A small driverless vehicle carries its battery in a tray that hangs between two crosswise members, and we need that member, 80 a year. It joins two frame rails of 40 mm square steel tube whose inner faces are 350 mm apart, and its top must be level with theirs. The tray's lip lies on top and takes three M5 screws from above, one at mid-length and one 120 mm to each side; the tray's wall hangs 20.5 mm from that line of screws. Battery and tray weigh 17 kg, half of it on each member, with shocks of 3 g. Nobody can reach underneath to hold a nut.

Half of 17 kg at 3 g is 250 N. In the middle of a 350 mm span that makes 22 N m. I use the rails' own stock, 40 × 40 × 2 mm S235 tube: its section modulus is about 3,470 mm³, so the stress is only 6 MPa. A smaller tube would carry the load too, but this one meets the rails at full height, lies level with them without packing, and adds no second size to the rack. It also stays 0.5 mm clear of the tray's wall.

The piece is sawn square to 350 mm and welded between the rails. Since no nut can be held from below, the top wall gets three 7 mm holes for M5 blind rivet nuts, at the middle and 120 mm to each side. The holes go through that wall only.

CAD program (CadQuery, mm):

```python
"""Bay member."""

import cadquery as cq

TUBE, TUBE_WALL, TUBE_R = 40, 2, 4
RAIL_Y = 195
RAIL_IN = RAIL_Y - TUBE / 2
RIVET_HOLE = 7
TRAY_SCREW_Y = 120

length = 2 * RAIL_IN
rivet_nuts = [(k * TRAY_SCREW_Y, 0) for k in (-1, 0, 1)]
bore = TUBE - 2 * TUBE_WALL

inside = cq.Workplane("YZ").box(bore, bore, length).edges("|X").fillet(TUBE_R - TUBE_WALL)

tube = (
    cq.Workplane("YZ")
    .box(TUBE, TUBE, length)
    .edges("|X")
    .fillet(TUBE_R)
    .cut(inside)
)

rivet_holes = (
    cq.Workplane("XY", origin=(0, 0, TUBE / 2))
    .pushPoints(rivet_nuts)
    .circle(RIVET_HOLE / 2)
    .extrude(-TUBE_WALL)
)

result = tube.cut(rivet_holes)
```
